- Holds a quartz capillary in an X-ray beam while liquid samples flow through it; 1,000 a year.
- Datum: the capillary's centre; z along it, the beam along x.
- Capillary: 1 mm across, with a sleeve of 2 mm bonded over each end, from z ±12 to ±26.6. It is glued in.
- The instrument clamps a round body of 8 mm. With end fittings that add 20 mm in all, the length must stay under 100 mm.
- The beam crosses the capillary at the datum. Rays up to 12° off it must leave freely, from the capillary's whole thickness.
- End fittings: 10-32 UNF nuts with flat ferrules. From the nut's head to the ferrule's end is 7.9 mm; the ferrule is the last 3 mm. Their force must not load the quartz.
- Up to 7 bar; buffers with salt, water, alcohol.

Salt buffers and a clamped 8 mm diameter suggest stainless steel 316 bar of exactly that size. Both ends are turned, drilled and tapped, and then the window is milled.

Each port has a flat seat 7.4 mm deep. The nut's head stops 0.5 mm short of the body, so it tightens on the ferrule. The body is 68 mm long, which puts the seats at z ±26.6, level with the sleeves' ends. The ferrule presses on the steel seat round the sleeve.

Bores of 2.05 mm guide the sleeves up to the window, which is 24 mm long. It removes everything above a floor 1.5 mm below the axis. From the capillary's lower edge, rays clear this floor up to atan(1.0 / 3.7) = 15°; upward they are free. The 2.5 mm of steel left under the floor joins the two ends, so that tightening a nut doesn't twist the quartz.

CAD program (CadQuery, mm):

```python
"""Cell body. Holder of the quartz capillary, with a window for the beam. The capillary's sleeves end flush with the seats, which take the ferrules' force."""

import cadquery as cq

CELL_D = 8
CELL_L = 68
CELL_WINDOW = 12
CELL_SEAT = 7.4
UNF_D = 4.83
UNF_PITCH = 0.794


def tap_drill(d, pitch):
    return round(20 * (d - pitch)) / 20


CELL_FLOOR = -1.5

end = CELL_L / 2
body = cq.Workplane("XY").circle(CELL_D / 2).extrude(end, both=True).faces("|Z").edges().chamfer(0.4)

window = (
    cq.Workplane("XY", origin=(0, CELL_FLOOR, 0))
    .box(CELL_D + 2, CELL_D, 2 * CELL_WINDOW, centered=(True, False, True))
)
body = body.cut(window)

for side in ("<Z", ">Z"):
    # A port is a thread that ends on a flat seat for a ferrule.
    for d, depth in (
        (UNF_D, CELL_SEAT - 3 * UNF_PITCH),
        (tap_drill(UNF_D, UNF_PITCH), CELL_SEAT),
        (2.05, end - CELL_WINDOW),
    ):
        body = body.faces(side).workplane(origin=(0, 0, 0)).hole(d, depth)

result = body
```
